- One of two opposite-handed propellers of a 93 g quadcopter. This one turns anticlockwise seen from above; 200,000 a year.
- Datum: rotor axis, z up from the ground, mm.
- Shaft: hexagon 2.6 across flats, z 13.9 to 18.5, tapped M1.6 from above. Screw M1.6 x 3, head 3.2 diameter and 1.3 high.
- Arm below: top at z 13.5.
- Stowed under the body it has a roof at z 22, and room for a radius of 37.
- Lift: 0.23 N in hover at about 12,600 rpm, up to 0.36 N at 15,700 rpm. Drive torque at full throttle 2.7 mN m.
- It hits grass, hands and walls, and owners replace it with a small screwdriver.
- The owner must recognise it by a mark of two; the other hand carries one.

Knocks decide the material: nylon bends where a stiffer plastic would snap. Hub and two blades are one moulding, so there are no hinges to wear or lose.

The larger the disc, the less power hover takes, so the blades reach 34.5 mm, for a 69 mm propeller. They are widest near the hub, and their pitch falls from 28 degrees there to about 20 at the tip. The section has 8 % camber and a round nose. Its tail slopes steeply, so the 0.45 mm set upright leaves only 0.36 to 0.40 mm across it. Nylon still fills so narrow an edge from the thicker blade beside it.

The hub's hexagonal socket has 0.06 mm of play on the shaft and a lead-in at its mouth, so torque does not depend on the screw. The screw clamps a 0.9 mm web, and its head sinks 0.3 mm below the hub's top at z 21. That leaves 1 mm under the stowage roof. A 5.7 mm collar thickens the hub where the blades leave it.

Two raised dots under each blade identify the hand.

The model, in build123d:

```python
"""Propeller B."""

import functools
import math
from build123d import *

LEAD_IN = 0.3
HEX_AF = 2.6
HEX_Z1 = 18.5
PROP_SCREW = 1.6
PROP_TOP, PROP_FOOT, HUB_D, BARREL_D, PROP_WEB, PROP_WELL = 21.0, 14.0, 4.7, 4.4, 0.9, 3.4
COLLAR_D, COLLAR_Z0, COLLAR_Z1 = 5.7, 17.5, 19.9  # the blades grow out of it
BLADE_PLAN = [(0, -1.6, 0.1), (3.8, -2.4, 3), (7.8, -7.1, 2), (34.7, -3.5, 1.6), (33.5, 3.1, 1.7), (5, 3.5, 6), (0, 1.9, 0.1)]
BLADE_ROWS = [(-1, 3.0, -8.4, 29, 1.2), (8, 2.9, -7.3, 28, 1.1), (21, 2.7, -5.6, 24, 0.92), (36, 2.5, -3.5, 19.5, 0.8)]  # x, y of nose and tail, pitch angle, thickness along z
BLADE_NOSE_Z, BLADE_CAMBER, BLADE_TAIL = 20.0, 0.08, 0.45
DOT_D, DOT_HIGH, DOT_PITCH, DOTS = 1.2, 0.25, 2.2, {"A": 1, "B": 2}  # raised dots pair each propeller with its corner


def tan(angle):
    return math.tan(math.radians(angle))


def outline(corners, inset=0.0, z=0.0):
    """A face inside anticlockwise corners (x, y, radius), drawn in by inset."""
    points, arcs = [Vector(x, y, z) for x, y, _ in corners], []
    for k, point in enumerate(points):
        come, go = (point - points[k - 1]).normalized(), (points[(k + 1) % len(points)] - point).normalized()
        turn = math.atan2(come.cross(go).Z, come.dot(go))
        side, inward = math.copysign(1, turn), Vector(0, 0, 1).cross(come + go).normalized()
        point = point + inward * (inset / math.cos(turn / 2))
        radius = max(corners[k][2] - side * inset, min(corners[k][2], 0.3))
        reach = radius * math.tan(abs(turn) / 2)
        arcs.append((point - come * reach, point + inward * (side * radius * (1 / math.cos(turn / 2) - 1)), point + go * reach))
    edges = []
    for arc, following in zip(arcs, arcs[1:] + arcs[:1]):
        edges += [Edge.make_three_point_arc(*arc)] if (arc[0] - arc[2]).length > 1e-6 else []
        edges.append(Edge.make_line(arc[2], following[0]))
    return Face(Wire(edges))


def lofted(faces, ruled=False):
    return Solid.make_loft([face.outer_wire() for face in faces], ruled)


def prism(corners, z0, z1, draft=0.0, inset=0.0):
    """The outline at z0, narrowing by its draft toward z1."""
    if not draft:
        return Solid.extrude(outline(corners, inset, z0), (0, 0, z1 - z0))
    return lofted([outline(corners, inset, z0), outline(corners, inset + abs(z1 - z0) * tan(draft), z1)], True)


def post(at, d, z0, z1, draft=0.0):
    """A boss or core pin of diameter d at z0, narrowing by its draft toward z1."""
    plane, high = Plane((*at, z0), z_dir=(0, 0, z1 - z0)), abs(z1 - z0)
    return Solid.make_cone(d / 2, d / 2 - high * tan(draft), high, plane) if draft else Solid.make_cylinder(d / 2, high, plane)


def camber_line(row, share):
    """The blade's middle in this row, from its nose (0) to its tail (1)."""
    x, nose, tail, pitch, _ = row
    wide = nose - tail
    arch = 4 * BLADE_CAMBER * wide / math.cos(math.radians(pitch)) ** 2 * share * (1 - share)
    return Vector(x, nose - share * wide, BLADE_NOSE_Z - share * wide * tan(pitch) + arch)


def aerofoil(row):
    """A cambered section with a round nose, thickest at about two fifths of its chord, and a tail as thin as the melt fills."""
    steps = [k / 8 for k in range(9)]
    half = lambda u: 1.3 * (row[4] - BLADE_TAIL / 3) * u * (1 - u * u) + BLADE_TAIL / 2 * u * u
    back, face = ([camber_line(row, u * u) + Vector(0, 0, s * half(u)) for u in steps] for s in (1, -1))
    return Wire([Edge.make_spline(back, parameters=steps), Edge.make_line(back[-1], face[-1]), Edge.make_spline(face, parameters=steps)])


def blade_dots(letter):
    """On the underside of both blades."""
    spots = [camber_line(BLADE_ROWS[1], 0.45) + Vector(3 + k * DOT_PITCH, 0, 0) for k in range(DOTS[letter])]
    dots = [post((at.X, at.Y), DOT_D + 0.3, at.Z + 0.05, at.Z - BLADE_ROWS[1][4] / 2 - DOT_HIGH, 10) for at in spots]
    return dots + [dot.rotate(Axis.Z, 180) for dot in dots]


@functools.cache
def plain_propeller():
    with BuildPart() as blade:
        add(Solid.make_loft([aerofoil(row) for row in BLADE_ROWS]))
        add(prism(BLADE_PLAN, PROP_FOOT - 1, PROP_TOP), mode=Mode.INTERSECT)
    with BuildPart() as propeller:
        with BuildSketch(Plane.XZ):
            barrel, collar, hub = BARREL_D / 2, COLLAR_D / 2, HUB_D / 2
            Polygon((0, PROP_FOOT), (barrel - 0.05, PROP_FOOT), (barrel, COLLAR_Z0 - collar + barrel), (collar, COLLAR_Z0), (collar, COLLAR_Z1),
                    (hub, COLLAR_Z1 + collar - hub), (hub, PROP_TOP), (0, PROP_TOP), align=None)
        revolve(axis=Axis.Z)
        with PolarLocations(0, 2):
            add(blade.part)
        with BuildSketch(Plane.XY.offset(PROP_FOOT)):
            RegularPolygon(HEX_AF / 2 + 0.03, 6, major_radius=False)
        extrude(amount=HEX_Z1 - PROP_FOOT, mode=Mode.SUBTRACT)
        add(post((0, 0), HEX_AF + 2 * LEAD_IN, PROP_FOOT, PROP_FOOT + 2 * LEAD_IN, 30), mode=Mode.SUBTRACT)
        add([post((0, 0), PROP_SCREW + 0.15, PROP_FOOT, PROP_TOP), post((0, 0), PROP_WELL, HEX_Z1 + PROP_WEB, PROP_TOP)], mode=Mode.SUBTRACT)
    return propeller.part


@functools.cache
def make_propeller_ccw():
    with BuildPart() as propeller:
        add(plain_propeller())
        add(blade_dots("B"))
    return propeller.part


result = make_propeller_ccw()
```
